This fin steadies a tailless aircraft in yaw and is one of its three feet on the ground. It stands on the left wing root, 190 mm from the centreline.

Heights count from the thrust line, lengths aft from the leading edge at the wing joint, which is 208 mm out. The fuselage leaves a seat from 170 to 208 mm out and 49.5 to 312 mm aft; behind 150 mm its inner edge slants outward, to 175 mm out at 236 mm aft and 184 mm out at 312 mm. Its top is 5 mm up as far as 236 mm aft; behind that the fin must form the whole wing thickness, down to a 2.6 mm trailing edge. Two 10 mm tubes cross the seat at 58 and 192 mm aft, 5 mm up, and a 14 x 8 mm cable way at 171 mm. The wing root is hollow from 71 to 160 and from 201 to 230 mm aft.

A propeller reaches 152.5 mm from the centreline. The fin may rise 120 mm. The aircraft's other foot is 20 mm aft and 74 mm down; it should rest 4 to 8 degrees nose up. Landings put 10 N on the fin. We need 2000 a year.

Blade and root plate are one bead foam moulding, steamed in a two-part mould, so no glue joint lies at the foot where side loads bend the blade most.

The root plate closes the wing root over both tubes and the cable way, with half-round grooves for the tubes. Over the wing root's hollows it is cored to a skin of 4 to 6 mm. Behind 236 mm it takes the full wing thickness. A seam through the 2.6 mm trailing edge would leave two edges of 1.3 mm, too thin for beads to fill.

The blade rises to 102 mm. It is about 16 mm thick near its foot and thins toward the top, with a 3 mm trailing edge. A fillet spreads the load at the foot. The blade stays solid, as it has no hidden side to core it from.

A strake below reaches 38 mm under the thrust line at 378 mm aft. With the front foot that gives atan(36 / 358) = 6 degrees nose up. It is only about 4 mm thick at its tip, where bare foam would wear at every landing. So we fold clear PET tape, 24 mm wide, under the tip and 20 mm up both sides before the fin is packed. The tape wears too: renew it when it wears through. With 8 mm worn away the aircraft would rest at atan(44 / 358) = 7 degrees, and the fuselage's belly, 38 mm down at 310 mm aft, would begin to drag, as atan(36 / 290) is 7 degrees too. Glue on a new foam tip before that.

The model, in CadQuery:

```python
"""Left fin."""

import math
import cadquery as cq

ROOT_X, CRANK_X = 208, 408
ROOT_CHORD = 308
THICKNESS, CAMBER, REFLEX_AT = 0.113, 1.48, 0.88  # reflexed aerofoil
EDGE = 2.6  # blunt trailing edges, so that the beads fill them
INNER_PLAN = [(30, -52, 282), (110, -32, 293), (150, -19, 299), (180, -10, 304), (ROOT_X, 0, ROOT_CHORD), (235, 5, 310), (260, 5, 311),
              (300, 0, 310), (340, -6, 308), (370, -7, 306), (CRANK_X, 0, ROOT_CHORD)]  # x, leading edge, trailing edge
NOSE_Y = -139
TAIL_Y = 364
BODY = [(NOSE_Y, 76, 60, -55, 2.1), (-80, 84, 62.5, -59, 2.15), (0, 88, 62, -61, 2.25), (60, 88, 60, -60, 2.3), (110, 86, 57.5, -58, 2.3),
        (160, 82, 54, -54, 2.25), (212, 76, 49, -49, 2.2), (270, 66, 42, -42, 2.1), (310, 53, 38, -38, 2), (345, 38, 33, -33, 2),
        (TAIL_Y, 27, 26.5, -26.5, 2)]  # y, half width, top, belly, fullness
BLEND_OUT, BLEND_UP, BLEND_AHEAD = 44, 22, 80  # wing root fillet
GAP = 0.1  # glue line round a seated piece
TUBE_D = 10
TUBE_Z = 5
FRONT_TUBE_Y = 58
REAR_TUBE_Y = 192
LEAD_Y, LEAD_W, LEAD_H = 171, 14, 8  # cable way along the span
POCKET_FLOOR = -6.5
SKIN = 4
STUB_CELL_X, STUB_CELLS = 98, [(14, 45, -4.5), (71, 160, POCKET_FLOOR), (201, 230, -3.5)]  # front, rear, floor
FIN_X, FIN_SEAT_Y = 190, 236
FIN_PLATE = [(170, 49.5), (ROOT_X + 1, 49.5), (ROOT_X + 1, 312), (184, 312), (175, 236), (170, 150)]
FIN = [(-14, 40, 378, 15), (0, 62, 379, 15), (24, 101, 381, 14), (49, 142, 383, 12.5), (65, 183, 384, 11), (78, 227, 385, 9.5), (89, 273, 386, 8),
       (97, 321, 387, 6), (102, 374, 387, 3)]  # z, leading edge, trailing edge, thickness
STRAKE = [(-38, 358, 378, 2), (-28, 312, 378, 3.6), (-16, 268, 378, 4.6), (0, 240, 378, 5.2)]  # below the wing, its tip taped after moulding; columns as in FIN
FIN_FOOT = [(ROOT_CHORD, 0), (392, -14)]
FIN_FILLET, FIN_FILLET_BED = 6, [(100, 23), (285, 2.6)]
TUBE_YS = (FRONT_TUBE_Y, REAR_TUBE_Y)


def between(rows, at):
    """A row between the given ones, on curves that don't overshoot them."""
    xs = [r[0] for r in rows]
    k = min(max(sum(x <= at for x in xs) - 1, 0), len(rows) - 2)

    def rate(i, j):
        return (rows[i + 1][j] - rows[i][j]) / (xs[i + 1] - xs[i])

    def slope(i, j):
        if i in (0, len(rows) - 1):
            return rate(min(i, len(rows) - 2), j)
        p, q, a, b = rate(i - 1, j), rate(i, j), xs[i] - xs[i - 1], xs[i + 1] - xs[i]
        return 3 * (a + b) / ((2 * b + a) / p + (b + 2 * a) / q) if p * q > 0 else 0

    h = xs[k + 1] - xs[k]
    t = (at - xs[k]) / h
    return [(1 + 2 * t) * (1 - t) ** 2 * rows[k][j] + t * (1 - t) ** 2 * h * slope(k, j) + t * t * (3 - 2 * t) * rows[k + 1][j]
            + t * t * (t - 1) * h * slope(k + 1, j) for j in range(1, len(rows[0]))]


def steps(a, b, count):
    return [a + (b - a) * k / count for k in range(count + 1)]


def half_thickness(u):
    return 1.4845 * math.sqrt(u) - 0.63 * u - 1.758 * u ** 2 + 1.4215 * u ** 3 - 0.518 * u ** 4


def foil(point):
    """An aerofoil through point(p): p runs from -1 at the lower trailing edge round the nose to 1 at the upper."""
    points = [point(p) for p in steps(-1, 1, 24)]
    return cq.Wire.assembleEdges([cq.Edge.makeSpline(points, parameters=steps(-1, 1, 24)), cq.Edge.makeLine(points[-1], points[0])])


def wing_point(x, p):
    lead, trail = between(INNER_PLAN, x)
    u, thick = p * p, math.hypot(THICKNESS * (trail - lead), 3)
    y = lead + u * (trail - lead)
    return cq.Vector(x, y, thick * CAMBER * u * (1 - u) * (REFLEX_AT - u) + math.copysign(thick * half_thickness(u) + EDGE / 2 * u, p))


def skin_z(x, y, way):
    """The wing's upper (1) or lower (-1) surface."""
    lead, trail = between(INNER_PLAN, x)
    return wing_point(x, way * math.sqrt((y - lead) / (trail - lead))).z


def flank_x(y, z):
    half, top, bottom, n = between(BODY, y)
    return half * (1 - abs(z / (top if z > 0 else bottom)) ** n) ** (1 / n)


def root_point(s, p):
    """The wing stub: s runs from -1 at the wing joint to 0 where the fillet begins, and on to 1 inside the body."""
    base, size = wing_point(85, p), 1 - 0.75 * p ** 4
    swell = cq.Vector(0, -BLEND_AHEAD * math.exp(-(p / 0.27) ** 2), BLEND_UP * size * math.tanh(p / 0.25))
    swollen = base + swell
    corner, flank = flank_x(base.y, base.z), flank_x(swollen.y, swollen.z) - 2
    start = corner + BLEND_OUT * size
    if s <= 0:
        return wing_point(start + (start - ROOT_X) * s, p)
    weights = [math.comb(5, k) * s ** k * (1 - s) ** (5 - k) for k in range(6)]
    x = sum(w * v for w, v in zip(weights, (start, corner + 0.3 * BLEND_OUT * size, corner, flank, flank, 40)))
    return wing_point(x, p) + swell * (sum(weights[3:]) - 0.3 * weights[5])


def fin_skin(rows, heights):
    def section(z, lead, trail, thick):
        return foil(lambda p: cq.Vector(FIN_X + math.copysign(thick * half_thickness(p * p) + 1.5 * abs(p), p), lead + p * p * (trail - lead), z))

    return cq.Solid.makeLoft([section(z, *between(rows, z)) for z in heights])


def stub_skin():
    return cq.Solid.makeLoft([foil(lambda p: root_point(s, p)) for s in [*steps(-1, 0, 6), *steps(0, 1, 10)[1:]]])


def span_ways():
    """Seats of both cross tubes and the cable way between them, out to the root."""
    return (
        cq.Workplane("YZ")
        .pushPoints([(y, TUBE_Z) for y in TUBE_YS])
        .circle((TUBE_D + GAP) / 2)
        .extrude(ROOT_X + 5)
        .moveTo(LEAD_Y, TUBE_Z - 0.5)
        .rect(LEAD_W, LEAD_H)
        .extrude(ROOT_X + 5)
    )


def fin_room():
    """The fin's share of the wing stub: the top half over the tubes, and all of the thin trailing edge."""
    under = cq.Workplane("XY", origin=(160, 40, TUBE_Z - 60)).box(60, FIN_SEAT_Y - 40, 60, centered=False)
    return cq.Workplane("XY", origin=(0, 0, -50)).polyline(FIN_PLATE).close().extrude(100).cut(under)


def stub_cell(y0, y1, floor):
    """Cored along the span from the left wing joint."""
    roof = [(y, min(skin_z(x, y, 1) for x in (STUB_CELL_X, ROOT_X)) - SKIN) for y in steps(y0, y1, 3)]
    return (
        cq.Workplane("YZ", origin=(STUB_CELL_X, 0, 0))
        .moveTo(*roof[0])
        .spline(roof[1:], includeCurrent=True)
        .lineTo(y1, floor)
        .lineTo(y0, floor)
        .close()
        .extrude(ROOT_X + 5 - STUB_CELL_X)
    )


def fin_fillet():
    """A hollow fillet round the fin's foot, which dies away toward the trailing edge."""
    (y0, z0), (y1, z1) = FIN_FILLET_BED

    def point(s, p):
        u, rise, out = p * p, 1.5 * FIN_FILLET * s * (0.4 + 0.6 * s), FIN_FILLET * (1 - s) * (1.2 - 0.8 * s) - s
        nose = between(FIN, z0 + rise)[0]
        foot = nose + u * (y1 - nose)
        lead, trail, thick = between(FIN, z0 + rise + (z1 - z0) * u)
        along, y = (foot - lead) / (trail - lead), foot - 1.4 * out * (1 - u)
        half = thick * half_thickness(along) + 1.5 * math.sqrt(along) + out * math.tanh(abs(p) / 0.12) * (1 - u ** 4) - 0.7 * u ** 4
        return cq.Vector(FIN_X + math.copysign(half, p), y, z0 + rise + (z1 - z0) * (y - y0) / (y1 - y0))

    return cq.Solid.makeLoft([foil(lambda p: point(s, p)) for s in steps(0, 1, 4)])


below_blade = (
    cq.Workplane("YZ", origin=(FIN_X, 0, 0))
    .polyline([(0, TUBE_Z + 1), (FIN_SEAT_Y + 1, TUBE_Z + 1), (FIN_SEAT_Y + 1, 0), *FIN_FOOT, (FIN_FOOT[1][0], -20), (0, -20)])
    .close()
    .extrude(20, both=True)
)
blade = cq.Workplane(obj=fin_skin(FIN, [-14, 0, 13, 26, 39, 51, 62, 72, 81, 88, 94, 98, 100.5, 102])).cut(below_blade)

part = (
    cq.Workplane(obj=stub_skin())
    .intersect(fin_room())
    .union(blade)
    .union(fin_fillet())
    .union(fin_skin(STRAKE, steps(STRAKE[0][0], STRAKE[-1][0], 6)))
    .cut(span_ways())
)
for cell in STUB_CELLS:
    part = part.cut(stub_cell(*cell))

result = part
```
